When a robot's arm drops into a mould, a stop on it lands on a hydraulic absorber. The absorber needs a seat on top of the slide.

Measured from the back face of the slide's upright plate, forward positive:
- The plate is 15 mm thick. Its top edge has two M5 threads, 10.5 deep, at 7.5 mm, 18 to either side of the middle.
- The absorber is M14 x 1.5 and 120 long, stands upright in the middle at -1 mm, and its tip is 125 mm above the plate's edge. Its lock nut is 19 across flats.
- The arm's steel rail slides past at -13 mm.
- An optional switch needs two M6 threads in one side, at -4 and 27 mm, 16 mm up.
- The lift cylinder's mount stands behind the plate's back face, from 34 mm right of the middle (seen from the front), and reaches 30 mm above the plate's edge.

The absorber pushes down with up to 1.7 kN, every few seconds. 600 a year.

The load comes down 1 mm behind the plate, almost in line with it. So a plain block standing on the plate's edge will do: 1.7 kN tips it with only 1.7 N m, which the two M5 screws hold easily.

It is milled from 6061, 54 wide, 45.5 deep and 30 high. The back face stops 1.5 mm short of the passing rail. The block runs forward to 34 mm so that the front switch thread has metal round it.

The absorber's tip is 125 mm up and its body 120 long, so its tail ends 5 mm above the plate. That leaves 25 mm of body in the M14 x 1.5 thread, with the lock nut on top.

The M5 heads sit in 10 mm counterbores, 9 deep. A 30 mm screw then has 9 mm in the plate.

The switch threads are in the left side. In the right side, the rear one would look at the lift cylinder's mount 7 mm away, and no M6 screw could be put in there with the block in place.

The model, in build123d:

```python
"""Absorber block. The plate's back face is at y = -46 and forward is -y; its top edge is at z = 50. Seen from the front, +x is right."""

import math
from collections import namedtuple
from build123d import *

def both(size, centre=0):
    return centre - size, centre + size


def grid(us, vs):
    return [(u, v) for u in us for v in vs]


PITCH = {3: 0.5, 4: 0.7, 5: 0.8, 6: 1, 8: 1.25, 10: 1.5, 16: 2}
CLEAR = {3: 3.4, 4: 4.5, 5: 5.5, 6: 6.6, 8: 9, 10: 11, 16: 17.5}
COUNTERBORE = {4: 8, 5: 10, 6: 11, 8: 15}
Guide = namedtuple("Guide", "width height waist hole head sink top gap block_width length steel holes thread deep")
GUIDE_15 = Guide(15, 15, 11, 4.5, 7.5, 5.3, 28, 4.3, 34, 61.4, 39.4, grid(both(13), both(13)), 4, 5)
ABSORBER_THREAD = 14
ARM_Y = 18
SLIDE_TOP = 50
SLIDE_BACK = -ARM_Y - GUIDE_15.top
SLIDE_FRONT = SLIDE_BACK - 15
BLOCK_Z = (-10, 80)
DOWN_ABSORBER_Y = -45
ABSORBER_BLOCK_SCREWS = grid(both(18), (SLIDE_FRONT + 7.5,))
ADD = Mode.ADD
CUT = Mode.SUBTRACT


def across(axis, level):
    return {"X": Plane.YZ.offset(level), "Y": Plane.XZ.offset(-level), "Z": Plane.XY.offset(level)}[axis]


def oblong(us, vs, radius=0):
    return [(us[0], vs[0], radius), (us[1], vs[0], radius), (us[1], vs[1], radius), (us[0], vs[1], radius)]


def outline(corners):
    with BuildSketch() as sketch:
        with BuildLine():
            Polyline(*(corner[:2] for corner in corners), close=True)
        make_face()
        for radius in sorted({corner[2] for corner in corners if corner[2:] and corner[2]}):
            fillet([v for v in sketch.vertices() if any(c[2:] == (radius,) and math.dist(c[:2], (v.X, v.Y)) < 1e-4 for c in corners)], radius)
    return sketch.sketch


def prism(axis, corners, limits, mode=ADD):
    """An outline, extruded along an axis between two limits."""
    extrude(across(axis, sum(limits) / 2) * outline(corners), abs(limits[1] - limits[0]) / 2, both=True, mode=mode)


def rounds(axis, points, d, limits, mode=ADD):
    with Locations(across(axis, sum(limits) / 2)), Locations(*points):
        Cylinder(d / 2, abs(limits[1] - limits[0]), mode=mode)


def holes(axis, points, d, limits):
    rounds(axis, points, d, limits, CUT)


def tapped(axis, points, size, face, depth):
    """Blind threads from a face; the core hole goes three pitches deeper."""
    holes(axis, points, size, (face, face + depth))
    holes(axis, points, round(size - PITCH[size], 1), (face, face + depth + math.copysign(3 * PITCH[size], depth)))


height = (SLIDE_TOP, BLOCK_Z[1])
with BuildPart() as block:
    prism("Z", oblong(both(27), (-80, -34.5), 2), height)
    holes("Z", [(0, DOWN_ABSORBER_Y)], ABSORBER_THREAD, height)
    holes("Z", ABSORBER_BLOCK_SCREWS, CLEAR[5], height)
    holes("Z", ABSORBER_BLOCK_SCREWS, COUNTERBORE[5], (BLOCK_Z[1] - 9, BLOCK_Z[1]))
    tapped("X", grid((-73, -42), (66,)), 6, -27, 9)  # for an optional mid-stroke switch; on the right, the lift cylinder's mount is in the way

result = block.part
```
